Behind the winding of a servo motor, copper bars join 24 coil ends. They need a base that insulates them from the coils and puts everything in its place.

- It rests on the coil guides of twelve teeth, an inner and an outer one at each, whose tops are the datum. The outer ones' corners lie on a 150.2 mm circle, and it must centre on them.
- The rotor, 104.6 mm across, is passed through it at assembly.
- Wires of 1.84 mm come up through it, two at each tooth, every 30°: one at radius 73.4, 7.2° clockwise from the tooth's middle as seen from the bars, and one at radius 72.3, 11.7° the other way.
- On it lie five levels of 1 mm bar with four films, 0.5 mm thick, between them. The films have a 110 mm bore and must be kept central. The bars lie between 57 and 76 mm from the axis.
- Class F, varnish dip, 12,000 a year

One moulding can insulate, centre and guide at once, and PPS with 40% glass stands the class F heat and the varnish. It is a flat ring with a wall at each edge.

The floor is 2 mm thick and reaches out to 155 mm, past the bars' ends. A skirt, 2 mm deep with a 150.6 mm bore, drops over the guides' corners with 0.2 mm of play a side.

The bore is 106.4 mm, so the rotor passes with 0.9 mm all round. Along it stands a rim, 1.5 mm thick at its foot and 1.2 mm at its top, which centres the films with 0.65 to 0.9 mm of play on the diameter. Its top is 8 mm above the datum, level with the fourth film: 2 mm of floor and four steps of 1.5 mm. The last bar lies above it.

Twenty-four holes of 2.2 mm let the wires through with 0.18 mm a side and keep them upright for the bars.

CAD program (CadQuery, mm):

```python
"""Connection carrier."""

import math
import cadquery as cq

TEETH = 12
TOOTH_W = 16
SLOT_TO = 72
LINER_T = 0.25
WINDING_D = 155
WIRE_D = 1.8
WIRE_PITCH = 1.85
LAYER_ROWS = [range(0, 9), range(8, -1, -1), range(0, 9), range(6, -1, -1)]  # counted from the yoke
TAIL_JOG = 2  # the coil's start steps outward so far before it comes up
CARRIER_T = 2
CARRIER_BORE = 106.4  # the rotor goes in through it
CARRIER_RIM_T = 1.5
CARRIER_PILOT = (150.6, 2)  # bore and length
BAR_T = 1
FILM_T = 0.5
TOOTH_ANGLE = 360 / TEETH


def polar(radius, angle):
    return radius * math.cos(math.radians(angle)), radius * math.sin(math.radians(angle))


def turned(point, angle):
    return polar(math.hypot(*point), math.degrees(math.atan2(point[1], point[0])) + angle)


def wire_place(layer, row, side):
    return side * (TOOTH_W / 2 + LINER_T + WIRE_PITCH * (layer + 0.5)), SLOT_TO - LINER_T - WIRE_PITCH * (row + 0.5)


COIL_START = (wire_place(0, 0, 1)[0], wire_place(0, 0, 1)[1] + TAIL_JOG)
COIL_FINISH = wire_place(len(LAYER_ROWS) - 1, LAYER_ROWS[-1][-1], -1)

inner, outer, top = CARRIER_BORE / 2, WINDING_D / 2, CARRIER_T + 4 * (BAR_T + FILM_T)
rim, pilot, skirt = inner + CARRIER_RIM_T, CARRIER_PILOT[0] / 2, CARRIER_PILOT[1]

# the skirt goes over the coil guides, and the rim centres the films
carrier = (
    cq.Workplane("XZ")
    .polyline([(inner, 0), (pilot, 0), (pilot + 0.4, -skirt), (outer - 0.1, -skirt), (outer, 0), (outer - 0.05, CARRIER_T),
               (rim, CARRIER_T), (rim - 0.15, top), (inner + 0.15, top)])
    .close()
    .revolve(360, (0, 0), (0, 1))
    .edges("%CIRCLE")
    .filter(lambda e: abs(e.radius() - rim) < 0.01)
    .fillet(0.5)
)
carrier = (
    carrier.copyWorkplane(cq.Workplane("XY", origin=(0, 0, top)))
    .pushPoints([turned(tail, TOOTH_ANGLE * k) for tail in (COIL_START, COIL_FINISH) for k in range(TEETH)])
    .hole(WIRE_D + 0.4)
)

result = carrier
```
